We need the piece that carries the ballast of a small swimming robot and connects the tank water to a circuit board inside its sealed pod. Take the underside of the pod's floor as zero, up positive.

- The floor is 2 mm thick, with a 6.2 mm hole. A seat 1.5 mm high stands on it; you may shape a pocket there, up to 10 mm across.
- The board lies on the seat, from 3.5 to 4.7 mm, with a plated 1.7 mm hole on the axis.
- Below the floor, rigid parts with 6.2 mm holes and a soft silicone pad with a 5.5 mm bore slide on. The pad must grip. The lower end must lie at -9.39 mm.
- An M4 x 0.7 stud enters there by 4 to 9 mm, tightened with a hand screwdriver.

No water may pass through to the board. The current is under 1 mA, and the lower end stays in fresh water. Ten a year.

The piece has to take a thread, accept solder and resist turning when the stud is tightened. Brass C360 cuts cleanly and solders well. I turn it from 8 mm hexagon, so the head needs no milling: it stays hexagonal, 1.5 mm high, fills the pocket in the seat, and stops both turning and pulling through.

The shank is 6 mm in diameter, which leaves 0.1 mm all round for glue in the floor and stretches the silicone bore by 0.5 mm. Its length is 2 + 9.39 = 11.39 mm. A 1.5 mm pin, 2.5 mm long, passes the board and stands 1.3 mm above it for the solder.

The M4 thread is 9.5 mm deep, so the stud can't bottom at 9 mm. The 3.3 mm drill stops at 11 mm, and its cone leaves about 0.9 mm of brass under the pin. The hole is blind, so water stays out of the pod. The wall outside the thread is 1 mm. Both ends have 0.3 mm chamfers.

The model, in CadQuery:

```python
"""Ground bush, upright, with z = 0 at its lower end, 9.39 below the underside of the pod's floor.

The constants named _Z count from another level, 7 below the underside of the floor.
"""

import math

import cadquery as cq

PAN_ROOF_Z = 6.5
PAN_T = 0.5
FRAME_Z = -1
FILM_T = 0.17  # each of two thin films that the shank also passes through
GREASE_T = 0.05
MUSCLE_Z = FRAME_Z - 2 * FILM_T - GREASE_T
THREAD_D = 4
CLAMP_T = 1
BUSH_Z = MUSCLE_Z - CLAMP_T
POD_Z = PAN_ROOF_Z + PAN_T
POD_FLOOR = 2
SEAT_H = 1.5
BUSH_D, BUSH_AF, BUSH_PIN_D, BUSH_PIN_L, BUSH_EDGE = 6, 8, 1.5, 2.5, 0.3
BUSH_DRILL = 3.3
BUSH_DRILL_DEPTH = 11
BUSH_TAP_DEPTH = 9.5
BUSH_L = POD_Z + POD_FLOOR - BUSH_Z

shank = (
    cq.Workplane("XY")
    .circle(BUSH_D / 2)
    .extrude(BUSH_L)
    .faces("<Z").edges().chamfer(BUSH_EDGE)
)

seat = (
    cq.Workplane("XY", origin=(0, 0, BUSH_L))
    .polygon(6, BUSH_AF / math.cos(math.pi / 6))
    .extrude(SEAT_H)
)

pin = (
    cq.Workplane("XY", origin=(0, 0, BUSH_L + SEAT_H))
    .circle(BUSH_PIN_D / 2)
    .extrude(BUSH_PIN_L)
    .faces(">Z").edges().chamfer(BUSH_EDGE)
)

bore = (
    cq.Workplane("XZ")
    .polyline([
        (0, 0),
        (THREAD_D / 2, 0),
        (THREAD_D / 2, BUSH_TAP_DEPTH),
        (BUSH_DRILL / 2, BUSH_TAP_DEPTH),
        (BUSH_DRILL / 2, BUSH_DRILL_DEPTH),
        (0, BUSH_DRILL_DEPTH + 0.3 * BUSH_DRILL),
    ])
    .close()
    .revolve(360, (0, 0, 0), (0, 1, 0))
)

bush = shank.union(seat).union(pin).cut(bore)

result = bush
```
